A micro servo turns the sensor head of a robot car. It needs a mount that pupils can fit to the servo on the bench and then set on the car's deck. Datum: deck's top face, under the middle of the servo's body; x left, y rear, in mm.

- The deck is 4 thick, with a window 14 in x by 34 in y centred on the datum, and M3 holes at x -18, y -15, 0 and 15.
- The servo's body is up to 12.2 by 23 (long in y) and hangs through the window. Its ears, 32.5 over all, rest on the mount; their M2 holes are 27.8 apart.
- A flat lead, 3.1 x 1, leaves one end of the body low down and ends in a plug of 7.8 x 2.6.
- The deck's edge is 26 ahead, a cable opening 23 behind.
- Fasteners in stock: M3 x 10 screws with 2.4 nuts.
- The servo stalls at 0.13 N m.
- Yearly need: 30,000.

Nothing here needs a third dimension, so the mount is a plate, laser-cut from acrylic. An M3 x 10 screw has to pass plate, 4 mm deck and 2.4 mm nut; that leaves 3.6 mm, so the plate is 3 mm thick.

The window is 12.8 x 23.6 mm and takes the largest body with 0.6 mm to spare each way. The servo goes in from above, plug first. A notch 4.2 mm wide at each end then gives the lead room beside the body, whichever face of the plate is up. The 2.2 mm screw holes open into these notches, and the ears rest on the acrylic on both sides of them.

The plate is 32.5 x 40 mm. It reaches to x -22.5 for the row of three deck screws but only to x 10 on the other side, where it just has to bridge the deck's window. A stalled servo loads the outer screws, 30 mm apart, with 130/30 = 4.3 N.

The model, in CadQuery:

```python
"""Servo plate."""

import cadquery as cq

M3_CLEAR, M2_CLEAR = 3.4, 2.2
SERVO_HOLES = 27.8
PLATE_T, PLATE_L, PLATE_LEFT, PLATE_RIGHT, PLATE_CORNER = 3, 40, 10, -22.5, 2
PLATE_SCREWS = [(-18, k * 15) for k in (-1, 0, 1)]
PLATE_WINDOW = (12.8, 23.6)
PLATE_NOTCHES = (4.2, 25.6)

# takes the body of an SG90, up to 12.2 x 23
window = cq.Workplane("XY").rect(*PLATE_WINDOW).extrude(PLATE_T).edges("|Z").fillet(0.5)
# its lead passes beside the body, whichever face is up
notches = cq.Workplane("XY").rect(*PLATE_NOTCHES).extrude(PLATE_T).edges("|Z").fillet(0.5)
# the screw holes open into the notches
screw_slot = cq.Workplane("XY").slot2D(SERVO_HOLES + M2_CLEAR, M2_CLEAR, 90).extrude(PLATE_T)

plate = (
    cq.Workplane("XY")
    .center((PLATE_LEFT + PLATE_RIGHT) / 2, 0)
    .rect(PLATE_LEFT - PLATE_RIGHT, PLATE_L)
    .extrude(PLATE_T)
    .edges("|Z")
    .fillet(PLATE_CORNER)
    .cut(window)
    .cut(notches)
    .cut(screw_slot)
    .faces(">Z")
    .workplane(origin=(0, 0, 0))
    .pushPoints(PLATE_SCREWS)
    .hole(M3_CLEAR)
)

result = plate
```
